Foot of an upright lifting slide on a robot's forearm. Datum: the lifting screw's axis at the plate's top face, x forward.

- Forearm below: 84 mm wide, ends at x 20; M4 threads at (−1, ±36.5) and (−50, ±31.5); 4 mm dowels at (11, ±35).
- Slide above: M4 threads at (−32, ±26), (−6, ±27.5) and (−46, ±15); 3 mm dowels at (−33.5, ±17).
- Bearing housing above: 26 mm spigot, 3 mm long; M4 screws at (±8.5, ±15.5).
- Motor carrier above: M4 screws at x −98.5 and −76.5, y ±29. Its 27 mm pulley hangs through, with its axis anywhere from x −92 to −83.
- Cover: M3 screws at (−11, ±37.5). Behind x −18 it leaves 78 mm of width.
- Screw pulley: top at z −10.
- Loads: 51 N m tipping, 530 N along the screw.
- 200 a year.

Everything that must line up meets in this plate, so it is milled from 6061 in two set-ups and anodised. The housing's bore and the slide's dowel holes are cut in the same one, which sets the screw's foot in line with the slide.

With the pulley at z −10, I make the plate 9 mm thick. That is enough to sink M4 heads by 4.5 mm from below, and gives the housing's screws 9 mm of thread. On each face one dowel has a round hole and the other a slot: the first locates, the second only stops rotation.

The front is as wide as the forearm, 84 mm. Behind x −17.5 the plate narrows to 72 mm to stay inside the cover. The tail is a fork, open to the rear and 44 mm wide. Motor, carrier and pulley go in from above as one unit, and the belt can be fitted on the bench. The fork's root lies 5.5 mm from the pulley at its foremost place.

The part in CadQuery (millimetres):

```python
"""Slide plate."""

import cadquery as cq

CLEARANCE = {3: 3.4, 4: 4.5, 5: 5.5, 8: 9}
COUNTERBORE = {3: (6, 3.5), 4: (8, 4.5), 5: (10, 5.5)}  # diameter, depth
DOWEL_D = 4
DOWEL_DEPTH, DOWEL_SLOT = 5, 1  # in the mating piece: one dowel or a pilot locates it, and a dowel in a slot clocks it
LEAD_IN = 0.5


def pairs(*points):
    """Each point, and its mirror image in the middle plane."""
    return [(x, side * y) for x, y in points for side in (-1, 1)]


TRAY_W = 84
TRAY_TIP = 224
TRAY_CORNER = 5
SCREW_X = 204
BELT_PITCH = 3
BELT_TEETH = 84
PULLEY_TEETH = 24
SLIDE_MOTOR_X = SCREW_X - BELT_PITCH * (BELT_TEETH - PULLEY_TEETH) / 2
MOTOR_SLOTS = pairs((-11, 29), (11, 29))
TAKE_IN, TAKE_UP = 7, 2  # the motor's travel toward the screw, to pass the belt over a flange, and away from it, to tension it
COVER_FRONT = 186
TAB_SCREWS = pairs((193, 37.5))
PLATE_T, PLATE_STEP = 9, COVER_FRONT + 0.5 - SCREW_X
PLATE_TAIL, PLATE_TAIL_W, PLATE_BLEND, FORK_ROOT, FORK_W = -108, 72, 3.2, -64, 44  # a forked tail carries the motor
PLATE_FRONT_SCREWS = pairs((-1, 36.5))
PLATE_REAR_SCREWS, PLATE_DOWELS = pairs((-50, 31.5)), pairs((11, 35))
MOTOR_PLATE_SCREWS = [(SLIDE_MOTOR_X - SCREW_X + x + (TAKE_IN - TAKE_UP) / 2, y) for x, y in MOTOR_SLOTS]
BODY_BACK = -37
BODY_WALL = 7
CAP_SCREWS = pairs((-32, 26))
BODY_SCREWS = CAP_SCREWS + pairs((-6, 27.5))
BODY_DOWELS, BODY_DOWEL_D = pairs((BODY_BACK + BODY_WALL / 2, 17)), 3  # in the slide's foot: they set the slide in line with the housing's bore
BLOCK_PILOT = 26
BLOCK_SCREWS = pairs((-8.5, 15.5), (8.5, 15.5))
BRACKET_FOOT_SCREWS = pairs((-46, 15))


def forward(points, by):
    return [(x + by, y) for x, y in points]


def on(body, face, points):
    """Places on the plate's top (+Z) or underside (-Z), given as the plate's own (x, y)."""
    side, level = {"+Z": (1, 0), "-Z": (-1, -PLATE_T)}[face]
    plane = cq.Plane(origin=(0, 0, level), xDir=(1, 0, 0), normal=(0, 0, side))
    return body.copyWorkplane(cq.Workplane(plane)).pushPoints([(x, side * y) for x, y in points])


def counterbore(body, face, points, size):
    return on(body, face, points).cboreHole(CLEARANCE[size], *COUNTERBORE[size])


def ream(body, face, points, d):
    """A dowel hole with a lead-in, and the deeper first drill below it."""
    body = on(body, face, points).hole(d - 0.2, DOWEL_DEPTH + 1)
    return on(body, face, points).cskHole(d, d + 2 * 0.3, 90, DOWEL_DEPTH)


def dowel_slot(body, face, points, d):
    return on(body, face, points).slot2D(DOWEL_SLOT + d, d, 90).cutBlind(-DOWEL_DEPTH)


half = [
    (TRAY_TIP - SCREW_X, TRAY_W / 2),
    (PLATE_STEP, TRAY_W / 2),
    (PLATE_STEP, PLATE_TAIL_W / 2),
    (PLATE_TAIL, PLATE_TAIL_W / 2),
    (PLATE_TAIL, FORK_W / 2),
    (FORK_ROOT, FORK_W / 2),
]
plate = (
    cq.Workplane("XY")
    .polyline(half + [(x, -y) for x, y in reversed(half)])
    .close()
    .extrude(-PLATE_T)
    .edges("|Z and >X")
    .fillet(TRAY_CORNER)
    .edges("|Z")
    .edges(cq.selectors.BoxSelector((PLATE_TAIL - 1, -PLATE_TAIL_W / 2 - 1, -PLATE_T), (0, PLATE_TAIL_W / 2 + 1, 0)))
    .fillet(PLATE_BLEND)
)

# A bore with a lead-in.
plate = on(plate, "+Z", [(0, 0)]).cskHole(BLOCK_PILOT, BLOCK_PILOT + 2 * LEAD_IN, 90)

plate = dowel_slot(plate, "-Z", PLATE_DOWELS[1:], DOWEL_D)
plate = dowel_slot(plate, "+Z", BODY_DOWELS[1:], BODY_DOWEL_D)

plate = counterbore(plate, "+Z", PLATE_FRONT_SCREWS, 4)
plate = on(plate, "+Z", PLATE_REAR_SCREWS).hole(CLEARANCE[4])
plate = on(plate, "+Z", BLOCK_SCREWS + MOTOR_PLATE_SCREWS).hole(4)  # tapped M4
plate = ream(plate, "+Z", BODY_DOWELS[:1], BODY_DOWEL_D)
plate = on(plate, "+Z", forward(TAB_SCREWS, -SCREW_X)).hole(3)  # tapped M3
plate = counterbore(plate, "-Z", BODY_SCREWS + BRACKET_FOOT_SCREWS, 4)
plate = ream(plate, "-Z", PLATE_DOWELS[:1], DOWEL_D)

result = plate
```
